- An aileron is made of two plastic lengths with a 4 mm gap between them, where a third hinge keeps it in line with the bending wing. This part joins the two lengths, carries the torque across the gap, and is the journal for that hinge.
- The lengths and the gap measure 908.8 mm together, with a round bore of 16.2 mm right through.
- A plug enters 12 mm into the bore at each end.
- The middle hinge has a plain bore of 16.3 mm.
- Torque: 3 N m from the servo at one end, 4.5 N m at peak, over 20 degrees each way.
- It must be light, since it sits in a moving surface. Salt air.
- 80 a year.

Torque suits a thin round tube, and drawn aluminium is smooth enough to turn in the plain hinge. So this is 6061-T6 tube, 16 mm across with a 0.5 mm wall, sawn to length and nothing more.

The outside gives 0.2 mm of room for glue in the bore and 0.3 mm of play in the hinge. At the gap the tube carries the torque alone: 4,500 N mm / (2 × 189 mm² × 0.5 mm) is 24 MPa, far below yield. Over its full length it would twist by about 4 degrees under 3 N m, so it is glued to the plastic, which shares the torque everywhere but in the gap.

It is 883.8 mm long, which leaves 0.5 mm before each end plug, so the plugs still seat fully if the saw cuts slightly long.

CAD program (build123d, mm):

```python
"""Aileron tube."""

import math
from build123d import *

PITCH = {2: 0.4, 2.5: 0.45, 3: 0.5, 4: 0.7, 5: 0.8, 6: 1, 8: 1.25, 10: 1.5, 16: 1}
ROOT_Y, TIP_Y, MID_Y, HINGE_Z = 530, 2380, 1450, 162
ROOT_ROW = (131, 157, 40, 168, 26.5, -123, HINGE_Z)
TIP_ROW = (-122, 146, -185, 160, 20.5, -250, HINGE_Z)
ROOT_RIB_T = 5
TIP_RIB_T = 8
RIB_T = 4
PANEL_GAP = 0.2
PANEL_Y = (ROOT_Y + PANEL_GAP + ROOT_RIB_T, TIP_Y - TIP_RIB_T)
CAP_T = 6.5
CAP_PLUG = 12
END_PLAY = 0.3
TORQUE_TUBE = (16, 0.5)
BOOM_Y = 467
FIN_LEAN = 9.8
FIN_TOP = 358
ELBOW_R = 34
TAIL_HALF = BOOM_Y - FIN_TOP * math.sin(math.radians(FIN_LEAN)) - ELBOW_R * math.cos(math.radians(FIN_LEAN))


def rod(at, way, d, length):
    return Solid.make_cylinder(d / 2, length, Plane(Vector(at), z_dir=way))


def cut(*shapes):
    add(list(shapes), mode=Mode.SUBTRACT)


def pilot(h):
    """Diameter and depth of the drill that opens a hole."""
    if h["kind"] == "tap":
        return h["d"] - PITCH[h["d"]], h["depth"] + 3 * PITCH[h["d"]]
    return (round(20 * (h["d"] - 0.2)) / 20, h["depth"] + 1) if h["kind"] == "ream" else (h["d"], h["depth"])


def drill(holes):
    cut(*[rod(h["at"] - h["along"], h["along"], h["d"], h["depth"] + 1) for h in holes])
    if piloted := [h for h in holes if h["kind"] != "drill"]:
        cut(*[rod(h["at"], h["along"], *pilot(h)) for h in piloted])


def spun(profile, plane=Plane.XY):
    """A profile of (radius, height) revolved about the plane's normal."""
    corners = [plane.from_local_coords((r, 0, h)) for r, h in profile]
    return Solid.revolve(Face(Wire.make_polygon(corners)), 360, Axis(plane.origin, plane.z_dir))


def turned(profile, holes=(), plane=Plane.XY):
    with BuildPart() as piece:
        add(spun(profile, plane))
        if holes:
            drill(holes)
    return piece.part


def sleeve(bore, d, z0, z1):
    return turned([(bore / 2, z0), (d / 2, z0), (d / 2, z1), (bore / 2, z1)])


HINGE_ROOT = Vector(ROOT_ROW[5], ROOT_Y + PANEL_GAP, HINGE_Z)
HINGE_WAY = (Vector(TIP_ROW[5], TIP_Y, HINGE_Z) - HINGE_ROOT).normalized()


def hinge_at(y):
    return HINGE_ROOT + HINGE_WAY * ((y - HINGE_ROOT.Y) / HINGE_WAY.Y)


BAY_GAP = RIB_T / 2 + END_PLAY
FLAP_SPAN, AILERON_SPAN = ((hinge_at(y) - hinge_at(MID_Y)).length - BAY_GAP - 0.6 for y in PANEL_Y)
ELEVATOR_SPAN, CAP_BOSS = TAIL_HALF - BAY_GAP - END_PLAY, 4
PROFILE_LENGTHS = {name: round(span - CAP_T - 2 - CAP_BOSS, 1) for name, span in (("flap", FLAP_SPAN), ("aileron", AILERON_SPAN), ("elevator", ELEVATOR_SPAN))}
name = "aileron"

result = sleeve(TORQUE_TUBE[0] - 2 * TORQUE_TUBE[1], TORQUE_TUBE[0], CAP_PLUG + 0.5, PROFILE_LENGTHS[name] - CAP_PLUG - 0.5)
```
